A gauge's electronics head, under 0.25 kg, plugs onto a vacuum tube. Its floor must carry it on the tube and line up seven pins with their contacts. Positions are x, y from the tube's axis.

- The floor rests on a flat rim of 42.5 mm diameter. From the rim rises a collar, 32.85 mm outside and 26 mm inside, with a 4 mm wide slot along its full height at +x.
- Above the floor, a guide block with a 33 mm bore centres the collar. It has M3 threads at (±12.5, ±21) and must itself be centred on the floor.
- The housing, 64 mm square with bowed sides, has M3 threads on a 54 mm square.
- The pins lie up to 7.8 mm from the axis, and their contacts float 0.3 mm each way. The head may fit in one position only.
- Screw heads must stay clear of the rim.

Build quantity is 2,000 a year.

One flat plate can be floor, seat and key at once, so I laser cut it from 5052-H32 aluminium and then countersink the screw holes.

The central opening is 33.6 mm, wider than the guide's bore, so the guide alone centres the collar. From its edge at +x a tongue 3.7 mm wide reaches inwards to 14.5 mm from the axis, 1.9 mm into the collar's slot. It has 0.15 mm of play each side. At the outermost pins that allows about 0.07 mm of rotation, well within the contacts' 0.3 mm. With a single tongue the head fits one way only.

Eight countersunk screws centre the guide and the housing as they tighten. The plate is 2.28 mm thick: the countersinks take 1.45 mm and leave 0.83 mm of straight hole. The inner four start 21.29 mm from the axis, just outside the rim's 21.25 mm, so the seat stays flat.

The model, in build123d:

```python
"""Bottom plate."""

from build123d import *

M3_CLEAR = 3.4
BOW = 270  # the sides are arcs about centres this far beyond the axis
WALL_OUT = 32
CORNER_R = 3
SCREW_PITCH = 54
BASE_T, SINK_D = 2.28, 6.3  # the bottom plate and its countersunk screws
PLUG_Y = 21
JACK_PITCH = 25
GUIDE_BORE = 33
KEYWAY_W = 4
KEY_X = 14.5
KEY_PLAY = 0.3
PLATE_PLAY = 0.3
COLUMNS = [(i * JACK_PITCH / 2, j * PLUG_Y) for j in (-1, 1) for i in (-1, 1)]
CORNERS = [(i * SCREW_PITCH / 2, j * SCREW_PITCH / 2) for i, j in ((1, 1), (-1, 1), (-1, -1), (1, -1))]


def bowed_square(half):
    """A square with bowed sides and round corners."""
    with BuildSketch() as outline:
        Rectangle(3 * half, 3 * half)
        for centre in PolarLocations(BOW, 4).locations:
            with Locations(centre):
                Circle(BOW + half, mode=Mode.INTERSECT)
        fillet(outline.vertices(), CORNER_R)
    return outline.sketch


with BuildPart() as plate:
    with BuildSketch():
        add(bowed_square(WALL_OUT))
        Circle(GUIDE_BORE / 2 + PLATE_PLAY, mode=Mode.SUBTRACT)
        with Locations((KEY_X, 0)):  # the key that lines up the tube's pins
            RectangleRounded(KEYWAY_W, KEYWAY_W - KEY_PLAY, 0.3, align=(Align.MIN, Align.CENTER))
    extrude(amount=BASE_T)
    with Locations(-Plane.XY), Locations(CORNERS + COLUMNS):
        CounterSinkHole(M3_CLEAR / 2, SINK_D / 2, counter_sink_angle=90)

result = plate.part
```
